This piece holds a cruise motor ahead of the left wing, and leads cooling air aft. Sixty a year.

From the propeller's axis, y aft, z up:
- Motor plate: seats at y -239, on four M3 screws at x ±30, z ±16. It brings about 35 N of thrust and 1 N m.
- Cowl: meets us at y -187, on a section 118 mm wide, 59 up and 62 down. Its 2.2 mm screws stand at y -196 and -226, z -16 on both sides; its laps' inner faces are at x ±49.9.
- Speed controller: faces forward at y -187, with two 2.9 mm screws at x ±29, z -36. Leads and air must get past it.
- Wing: the underside lies about 18 mm below the axis. Two rib tongues come through it, outer faces at x ±35.9, y -165 to -105, down to z -37.
- An upper fairing is bonded to our rear face above the wing.

The thrust has to reach the two rib tongues, so I start there. Two 2 mm webs stand at x ±36, 0.1 mm outside the tongues, and lap each over about 60 x 19 mm. For 35 N that is a generous bond.

Ahead of them a 3 mm bulkhead closes the section. From it four 9 mm posts reach 52 mm forward to the motor plate. Single posts would twist under the motor's torque, so a 2 mm web ties each upper post to the lower one. Side shelves carry the bosses for the cowl's screws, and the posts are bored for threaded inserts.

The bulkhead has a slot and two round holes for air and leads, and one upper slot that only saves weight. The fairing behind is 1.5 mm thick and open at y 5, under the wing, where the air leaves.

Posts, webs and a hollow shell in one piece suit powder printing in PA12, with no tool for 60 a year.

CAD program (CadQuery, mm):

```python
"""Nacelle left."""

import math
import cadquery as cq

GLUE = 0.1
PILOT = {2.2: 1.7, 2.9: 2.3}  # for tapping screws
ROOT_X = 135
WING = [(ROOT_X, -183, 177, 47, 0), (1225, -183, 82, 38, 0)]
CAMBER, FLAT_FROM, EDGE = 0.042, 0.17, 0.6  # shares of the chord; half the trailing edge
NACELLE_X, NACELLE_Z, NACELLE_WEB = 328, 7, 36
NACELLE = [(-262, 33, -33, 33, 0, 2, 2), (-257, 43, -44, 43, 0, 2, 2), (-245, 52, -54, 52, 0, 2.1, 2.1), (-220, 57, -60, 58, 0, 2.1, 2.1),
           (-185, 59, -62, 59, 0, 2.1, 2.1), (-120, 56, -58, 52, 0, 2.1, 2.1), (-50, 45, -48, 39, 0, 2, 2), (10, 31, -34, 26, 0, 2, 2), (60, 14, -16, 9, 0, 2, 2)]
COWL_Y = -187
COWL_SCREWS, COWL_SCREW_Z, COWL_SEAT = (-196, -226), -16, 53
NACELLE_WALL, BULKHEAD, OUTLET_Y = 1.5, 3, 5
FIREWALL_Y, POSTS = -239, (60, 32)
CRUISE_ESC_Z = -36
ESC_EARS = 58


def between(x0=-2000, x1=2000, y0=-2000, y1=2000, z0=-600, z1=600):
    return cq.Workplane().box(x1 - x0, y1 - y0, z1 - z0, centered=False).translate((x0, y0, z0))


def eased(rows, count, sizes):
    """More rows, on curves that pass through the given ones and never overshoot them."""
    steps = [max(abs(v - u) for u, v in zip(a[:sizes], b[:sizes])) ** 0.6 for a, b in zip(rows, rows[1:])]
    rates = [[(v - u) / h for u, v in zip(a, b)] for a, b, h in zip(rows, rows[1:], steps)]
    slopes = [rates[0], *([2 * p * q / (p + q) if p * q > 0 else 0 for p, q in zip(a, b)] for a, b in zip(rates, rates[1:])), rates[-1]]
    out = []
    for i in range(count):
        s, k = i * sum(steps) / (count - 1), 0
        while k < len(steps) - 1 and s > steps[k]:
            s, k = s - steps[k], k + 1
        t, h = s / steps[k], steps[k]
        out.append(tuple((1 + 2 * t) * (1 - t) ** 2 * a + t * (1 - t) ** 2 * h * p + t * t * (3 - 2 * t) * b + t * t * (t - 1) * h * q
                         for a, b, p, q in zip(rows[k], rows[k + 1], slopes[k], slopes[k + 1])))
    return out


def quarter(fullness, count=7):
    """Evenly spaced points on a quarter of a superellipse, from its crown to its side."""
    fine = [(math.sin(k * math.pi / 400) ** (2 / fullness), math.cos(k * math.pi / 400) ** (2 / fullness)) for k in range(200)] + [(1, 0)]
    run = [0]
    for a, b in zip(fine, fine[1:]):
        run.append(run[-1] + math.dist(a, b))
    out = [fine[0]]
    for j in range(1, count):
        s = run[-1] * j / count
        i = sum(r <= s for r in run) - 1
        share = (s - run[i]) / (run[i + 1] - run[i])
        out.append(tuple(u + (v - u) * share for u, v in zip(fine[i], fine[i + 1])))
    return [*out, fine[-1]]


def half_section(y, half, z0, z1, mid, above, below):
    """Points from the back round the left side to the belly."""
    return [cq.Vector(half * u, y, mid + (end - mid) * v)
            for end, points in ((z1, quarter(above)), (z0, quarter(below)[-2::-1])) for u, v in points]


def inward(grid, wall):
    """The sections of the surface that lies one wall further in."""
    out = []
    for i, row in enumerate(grid):
        before, after = grid[max(i - 1, 0)], grid[min(i + 1, len(grid) - 1)]
        rounds = [cq.Vector(1, 0, 0), *(b - a for a, b in zip(row, row[2:])), cq.Vector(-1, 0, 0)]
        normals = [t.cross(b - a).normalized() for t, a, b in zip(rounds, before, after)]
        flat = [cq.Vector(n.x, 0, n.z) for n in normals]
        out.append([p - n * (wall / n.dot(n)) for p, n in zip(row, flat)])
    return out


def spline(points, ways):
    return cq.Edge.makeSpline(points, tangents=ways, parameters=list(range(len(points))), scale=False)


def lofted(grid):
    """A body through half sections."""
    wires = []
    for row in grid:
        start, end = (row[1] - row[0]).Length, (row[-1] - row[-2]).Length
        left = spline(row, [cq.Vector(start, 0, 0), cq.Vector(-end, 0, 0)])
        right = spline([cq.Vector(-p.x, p.y, p.z) for p in row[::-1]], [cq.Vector(-end, 0, 0), cq.Vector(start, 0, 0)])
        wires.append(cq.Wire.assembleEdges([left, right]))
    return cq.Workplane(obj=cq.Solid.makeLoft(wires))


def nacelle(wall=0):
    grid = [half_section(*row) for row in eased(NACELLE, 18, 4)]
    return lofted(inward(grid, wall) if wall else grid)


def station(rows, x):
    """The row of a straight-tapered panel at x."""
    share = (x - rows[0][0]) / (rows[1][0] - rows[0][0])
    return tuple(a + (b - a) * share for a, b in zip(*rows))


def foil_point(row, camber, side, share, wall=0):
    """A point of a four-digit NACA section, on its upper (1) or lower (-1) side, one wall inside."""
    x, lead, trail, depth, lift = row

    def at(s):
        if camber and side < 0 and FLAT_FROM < s < 1:  # the wing's underside is flat
            return at(FLAT_FROM) + (at(1) - at(FLAT_FROM)) * ((s - FLAT_FROM) / (1 - FLAT_FROM))
        half = 5 * depth * (0.2969 * s ** 0.5 - 0.126 * s - 0.3516 * s ** 2 + 0.2843 * s ** 3 - 0.1036 * s ** 4) + EDGE * s
        mean = camber * (trail - lead) * (s / 0.2 - (s / 0.4) ** 2 if s < 0.4 else (0.2 + 0.8 * s - s * s) / 0.36)
        return cq.Vector(x, lead + (trail - lead) * s, lift + mean + side * half)

    if not share:
        return at(0) + cq.Vector(0, wall, 0)
    along = (at(share) - at(share - 1e-7)).normalized()
    return at(share) + cq.Vector(0, along.z, -along.y) * (side * wall)


def foil_edge(row, camber, side, wall=0):
    points = [foil_point(row, camber, side, (k / 14) ** 2, wall) for k in range(15)]
    ways = [cq.Vector(0, 0, points[1].z - points[0].z), points[-1] * 1.5 - points[-2] * 2 + points[-3] * 0.5]
    return spline(points, ways)


def foil_wire(row, camber, wall=0):
    """A closed section."""
    upper, lower = (foil_edge(row, camber, side, wall) for side in (1, -1))
    return cq.Wire.assembleEdges([upper, cq.Edge.makeLine(upper.endPoint(), lower.endPoint()), lower])


def wing(x0, x1, wall=0):
    return cq.Workplane(obj=cq.Solid.makeLoft([foil_wire(station(WING, x), CAMBER, wall) for x in (x0, x1)]))


def nacelle_body():
    """The fairing below the wing, with two webs that stand on the skin and lap the ribs' tongues."""
    chord, back = -NACELLE_Z, COWL_Y + BULKHEAD
    inside = nacelle(NACELLE_WALL)
    for x in (-NACELLE_WEB - 2, NACELLE_WEB):
        inside = inside.cut(between(x, x + 2, y1=-95))
    fairing = (
        nacelle()
        .intersect(between(y0=back, y1=OUTLET_Y, z1=chord - GLUE))
        .cut(inside)
        .cut(wing(NACELLE_X - 80, NACELLE_X + 80, -0.14).translate((-NACELLE_X, 0, -NACELLE_Z)))
    )
    return cq.Workplane(obj=max(fairing.solids().vals(), key=lambda s: s.Volume()))


def make_nacelle_left():
    """The lower fairing, open aft for the cooling air, with the bulkhead and the posts of the firewall."""
    back, (across_posts, high) = COWL_Y + BULKHEAD, POSTS
    post_x, seat_x = across_posts / 2, COWL_SEAT - 3.2
    length = COWL_Y + 1 - FIREWALL_Y
    screws = [(y, COWL_SCREW_Z) for y in COWL_SCREWS]
    ears = [(-ESC_EARS / 2, CRUISE_ESC_Z), (ESC_EARS / 2, CRUISE_ESC_Z)]

    body = nacelle_body().union(nacelle().intersect(between(y0=COWL_Y, y1=back)))

    posts = (
        cq.Workplane("XZ", origin=(0, COWL_Y + 1, 0))
        .rect(across_posts, high, forConstruction=True).vertices()
        .circle(9 / 2).extrude(length)
    )
    webs = (
        cq.Workplane("XZ", origin=(0, COWL_Y + 1, 0))
        .pushPoints([(-post_x, 0), (post_x, 0)])
        .rect(2, high).extrude(length)
    )
    seats = (
        cq.Workplane("XZ", origin=(0, COWL_Y + 1, 0))
        .pushPoints([(way * (post_x + seat_x) / 2, COWL_SCREW_Z) for way in (1, -1)])
        .rect(seat_x - post_x, 2).extrude(length)
    )
    bosses = (
        cq.Workplane("YZ", origin=(post_x + 4, 0, 0))
        .pushPoints(screws).circle(6 / 2).extrude(seat_x - post_x - 4)
        .mirror("YZ", union=True)
    )
    ear_posts = cq.Workplane("XZ", origin=(0, COWL_Y + 1, 0)).pushPoints(ears).circle(7 / 2).extrude(-9)
    body = body.union(posts).union(webs).union(seats).union(bosses).union(ear_posts)

    screw_holes = (
        cq.Workplane("YZ", origin=(COWL_SEAT - 11, 0, 0))
        .pushPoints(screws).circle(PILOT[2.2] / 2).extrude(11)
        .mirror("YZ", union=True)
    )
    ear_holes = cq.Workplane("XZ", origin=(0, COWL_Y - 1, 0)).pushPoints(ears).circle(PILOT[2.9] / 2).extrude(-12)
    body = body.cut(screw_holes).cut(ear_holes)

    for depth, d in ((6, 4), (9, 3.4)):  # M3 inserts
        body = body.cut(
            cq.Workplane("XZ", origin=(0, FIREWALL_Y - 1, 0))
            .rect(across_posts, high, forConstruction=True).vertices()
            .circle(d / 2).extrude(-depth - 1)
        )

    # ways for air and cable; the upper one only saves weight
    vents = (
        cq.Workplane("XZ", origin=(0, COWL_Y - 1, 0))
        .pushPoints([(0, -54)]).slot2D(36, 8)
        .pushPoints([(-43, -27), (43, -27)]).circle(6)
        .pushPoints([(0, 30)]).slot2D(50, 22)
        .extrude(-BULKHEAD - 1.05)
    )
    return body.cut(vents)


result = make_nacelle_left()
```
